A small antenna platform is held on the top tube of a self-riding bicycle by two clamp halves, and this is the lower half. The painted tube is 35 mm across and is bent there to a centreline radius of 1,000 mm, with the centre of the bend below. The upper half is 26 mm long along the tube and ends 0.5 mm above the tube's axis. It has pilot holes for two 2.9 × 16 mm tapping screws, 24 mm to either side of the axis, and their tips may reach 8 mm above it. The antenna weighs 6 g; the worst load is a hand's pull of about 20 N on the platform. Dry weather, two a year.

Two a year and a seat that must follow a bend point to printing: sintered PA12 needs no tool, and the curved seat costs nothing extra. The seat is swept along the tube's own 1,000 mm radius, so it bears over the whole 26 mm and not just at its ends. It is 0.04 mm under the tube's diameter, and the strap stops 0.5 mm below the axis. That leaves a 1 mm gap between the halves, so the screws close on the tube before the ears meet.

The band round the tube is 3 mm thick. The ears are 7.5 mm thick with their underside 8 mm below the axis, which puts the tips of the 16 mm screws just 8 mm above it. Their holes are 3.2 mm, so the screws turn freely here and bite only in the upper half.

CAD program (CadQuery, mm):

```python
"""Mount strap."""

import cadquery as cq

PRESS = 0.04
TOP_D = 35
TOP_BEND = 1000
CLAMP_GAP = 1
MOUNT_W = 26
MOUNT_EAR = 24


def mount_half():
    ears = (
        cq.Workplane("XY", origin=(0, 0, -8))
        .box(MOUNT_W, 2 * (MOUNT_EAR + 5), 8 - CLAMP_GAP / 2, centered=(True, True, False))
    )
    bar = cq.Workplane("YZ").circle((TOP_D + 6) / 2).extrude(MOUNT_W / 2, both=True)
    other_half = (
        cq.Workplane("XY", origin=(0, 0, -CLAMP_GAP / 2))
        .box(2 * MOUNT_W, 2 * MOUNT_W, TOP_D + CLAMP_GAP / 2, centered=(True, True, False))
    )
    return ears.union(bar).cut(other_half)


def top_tube_seat():
    return (
        cq.Workplane("YZ")
        .circle((TOP_D - PRESS) / 2)
        .revolve(4, (0, -TOP_BEND, 0), (1, -TOP_BEND, 0))
        .rotate((0, 0, -TOP_BEND), (0, 1, -TOP_BEND), -2)
    )


holes = (
    cq.Workplane("XY")
    .pushPoints([(0, k * MOUNT_EAR) for k in (-1, 1)])
    .circle(3.2 / 2)
    .extrude(-8)
)

result = mount_half().cut(top_tube_seat()).cut(holes)
```
